Users read whole degrees on the rim of a rotary table's platter, against a fixed mark on the body just below. This part is that mark. Distances run down from the seam between platter and body.

- Scale: 360 marks that start at the seam, on a 200 mm rim.
- Body: a round drum, 100 mm in radius at the seam and widening by 1 degree downward.
- Two M4 holes in the drum, 17.5 mm down and 11 degrees apart, for screws with 7 mm heads.
- The zero must be adjustable by at least half a degree each way.
- The platter turns and must not be touched.
- No load beyond a knock from a hand or a rag; cutting oil and chips all day.
- 1,500 a year.

This is a thin plate with a point, wet with cutting oil all day, so it is 1 mm stainless steel 304 and needs no coating. Laser cutting gives the outline without a die, and the blank is then bent to the drum. Its inside radius is 100.5 mm, the drum's radius at the plate's lower edge, so it lies close.

The plate is 34 mm wide and 19 mm high, with cut corners. Its tip is 7.5 mm long and ends 0.5 mm below the seam, near the marks but clear of the turning platter.

Two slots, 4.5 mm wide, let it slide round the drum. The screws sit 9.6 mm from the middle and the slots allow them out to 11 mm, so the plate moves 1.4 mm each way. At 100 mm radius that is 0.8 degrees, more than the half degree needed to reach the nearest mark. Small round notches flank the tip.

CAD program (FreeCAD, mm):

```python
"""Pointer. Rolled to the drum, which it touches along X; the tip points to -X, towards the platter.

The origin is the middle of the plate's inside face, 17.5 mm below the seam.
FACE_Z (the seam) and POINTER_Z (the plate's middle) are heights above the body's back.
"""

import FreeCAD as App
import Part
from FreeCAD import Vector
from math import radians, tan

TABLE_D = 200
CLEAR = {4: 4.5, 6: 6.6, 10: 11}
DRAFT = 1
FACE_Z = 64
POINTER_Z = 46.5
POINTER_L = 34
POINTER_W = 19
POINTER_T = 1
POINTER_CORNER = 2.5
TIP_W = 6
TIP_L = 7.5
NOTCH_D = 3
POINTER_SLOT = (5.5, 11)


def drum_d(z):
    return TABLE_D + 2 * (FACE_Z - z) * tan(radians(DRAFT))


POINTER_R = drum_d(POINTER_Z - POINTER_W / 2) / 2


def prism(edges):
    face = Part.Face(Part.Wire(edges))
    face.translate(Vector(0, 0, -POINTER_W))
    return face.extrude(Vector(0, 0, 2 * POINTER_W))


def slot(y1, y2):
    r = CLEAR[4] / 2
    a, b = Vector(-r, y1, 0), Vector(r, y1, 0)
    c, d = Vector(r, y2, 0), Vector(-r, y2, 0)
    return prism([
        Part.Arc(a, Vector(0, y1 - r, 0), b).toShape(),
        Part.LineSegment(b, c).toShape(),
        Part.Arc(c, Vector(0, y2 + r, 0), d).toShape(),
        Part.LineSegment(d, a).toShape(),
    ])


def pointer_blank():
    edge = -POINTER_W / 2
    x, y, c = POINTER_W / 2, POINTER_L / 2, POINTER_CORNER
    tip = TIP_W / 2
    notch = tip + NOTCH_D
    plate = Part.makePolygon([
        Vector(edge, notch, 0),
        Vector(edge, y - c, 0),
        Vector(edge + c, y, 0),
        Vector(x - c, y, 0),
        Vector(x, y - c, 0),
        Vector(x, c - y, 0),
        Vector(x - c, -y, 0),
        Vector(edge + c, -y, 0),
        Vector(edge, c - y, 0),
        Vector(edge, -notch, 0),
    ])
    point = Part.makePolygon([
        Vector(edge, -tip, 0),
        Vector(edge - TIP_L, 0, 0),
        Vector(edge, tip, 0),
    ])
    lower, upper = [
        Part.Arc(
            Vector(edge, side * notch, 0),
            Vector(edge + NOTCH_D / 2, side * (tip + notch) / 2, 0),
            Vector(edge, side * tip, 0),
        ).toShape()
        for side in (-1, 1)
    ]
    blank = prism(plate.Edges + [lower] + point.Edges + [upper])
    near, far = POINTER_SLOT
    return blank.cut(slot(near, far)).cut(slot(-far, -near))


def drum(radius):
    # Drawn towards -X, which puts the cylinder's own joining edge at the bottom (-Z), clear of the pointer
    return Part.makeCylinder(
        radius, 2 * POINTER_L, Vector(POINTER_L, 0, -POINTER_R), Vector(-1, 0, 0)
    )


pointer = pointer_blank().common(drum(POINTER_R + POINTER_T)).cut(drum(POINTER_R))

result = pointer
Part.show(result)
```
